A manipulator's wrist is tilted by a link that pulls on two parallel steel levers. Only the inner lever is fixed to the hand. The outer one turns freely on the wrist's axis, so its share must cross over to the inner one through this part.

From the wrist's axis, forward and up:

- The levers are 6 mm plates with 60 mm between their faces.
- The part is centred at (56, 68). Both plates have metal for 24 mm around that point.
- The forearm's end lies between the levers. As the hand swings, the part's centre passes one corner of it, 64 mm from the wrist's axis, and stops 10° short of another at 68 mm.
- The link pulls at (15, 100) with up to 9.4 kN, half of it on each lever.

Levers and part form a permanent unit. Quantity: one.

The outer lever receives 4.7 kN at a radius of 101 mm, or 475 N m. The tie is 88 mm from the axis, so it passes on 475 / 0.088 = 5.4 kN. Held at both ends over 60 mm, it bends with 5.4 × 30 = 162 N m.

A tube suits this, since it is stiff in bending and twist alike and needs no particular orientation. At 38 mm outside with a 5 mm wall the section modulus is 3.8 cm³, and the stress is 43 MPa in S355.

The diameter also has to leave room. The tube's near side is 88 − 19 = 69 mm from the axis, which clears the forearm by 5 mm. The plates extend 5 mm beyond it all round, and that is where the welds run.

It is sawn to 60 mm from stock. Its square ends set the distance between the levers.

The model, in build123d:

```python
"""Lever tie. Z is the tube's own axis, at (56, 68) from the wrist's, and starts at the inner lever's face."""

from build123d import *

THROUGH = 2000
WIDE_GAP = 60
LEVER_TIE_D = 38
LEVER_TIE_WALL = 5


def rods(diameter, starts, way, length, mode=Mode.ADD):
    with Locations(*[Plane(start, z_dir=way).location for start in starts]):
        Cylinder(diameter / 2, length, align=(Align.CENTER, Align.CENTER, Align.MIN), mode=mode)


def rod(diameter, start, way, length, mode=Mode.ADD):
    rods(diameter, [start], way, length, mode)


def holes(diameter, points, way=(0, 0, 1), depth=None):
    """Holes from these points along way, or right through."""
    rods(diameter, [Vector(*point) - Vector(way) * (0 if depth else THROUGH / 2) for point in points], way, depth or THROUGH, Mode.SUBTRACT)


def pipe(diameter, wall, length):
    rod(diameter, (0, 0, 0), (0, 0, 1), length)
    holes(diameter - 2 * wall, [(0, 0)])


with BuildPart() as part:
    pipe(LEVER_TIE_D, LEVER_TIE_WALL, WIDE_GAP)

result = part.part
```
